A hand drive beside the doorway of a 10 kV cell works an earthing switch deep inside it. A rod has to join the two.

- Datum: the drive's axis. The switch shaft's axis lies parallel to it, 757 mm further in and 438 mm higher.
- Both have cranks of 65 mm radius, 6.35 mm thick, in one plane. They must turn in step through 95°, from 17° inward of upright to 78° toward the doorway.
- Crank pins: 8 mm, with 13.5 mm of grip for crank and rod together.
- On its way the rod passes an upright slot, 76 high and 11 wide, in a sheet 90 mm in from the datum. The slot's middle is 114 mm above it.
- Operator: at most 250 N on a 275 mm handle, which gives up to 1.6 kN in the rod, push or pull.
- Unheated, damp housing, −40 to +40 °C.
- 200 a year.

Equal cranks stay parallel if the rod is as long as the axes are apart: √(757² + 438²) = 874.6 mm between eyes. The switch then turns exactly as far as the handle.

A flat link does this, laser cut from 6.35 mm S235 and zinced. It lies beside the cranks and fits the pins' grip with 0.8 mm to spare. The ends are round, and the 8.2 mm eyes are drilled for a clean bearing on the pins. At 24 mm wide it clears the slot through the whole swing.

Pull is no problem: 1600 / ((24 − 8.2) × 6.35) = 16 MPa beside an eye. Push is the limit. With free ends the rod would bow sideways at π² × 210,000 × 512 / 874.6² = 1.4 kN, which about 220 N on the handle reaches. Above that it relies on the eyes being held square by their pins, and on the slot's edges, 2.3 mm away. That has to be tested at the full 250 N.

The part in OpenSCAD (millimetres):

```openscad
// Earth rod, lying flat. Its origin is the eye on the drive's crank pin, not the drive's axis; x runs to the switch's eye.
// EARTH_DRIVE and EARTH_SHAFT are the axes of drive and switch, as place across and height in the whole substation.

$fn = 96;

THICK = 6.35;
EARTH_Z = 1390;
EARTH_SHAFT = [168, EARTH_Z];
HV_EYE = 8.2;
EARTH_DRIVE = [925, 952];

long = norm(EARTH_DRIVE - EARTH_SHAFT);
wide = 24;
t = THICK;
eyes = [HV_EYE, HV_EYE];
eps = 0.01;

difference() {
    linear_extrude(t)
        hull()
            for (x = [0, long])
                translate([x, 0]) circle(d = wide);

    for (i = [0, 1])
        translate([i * long, 0, -eps])
            cylinder(d = eyes[i], h = t + 2 * eps);
}
```
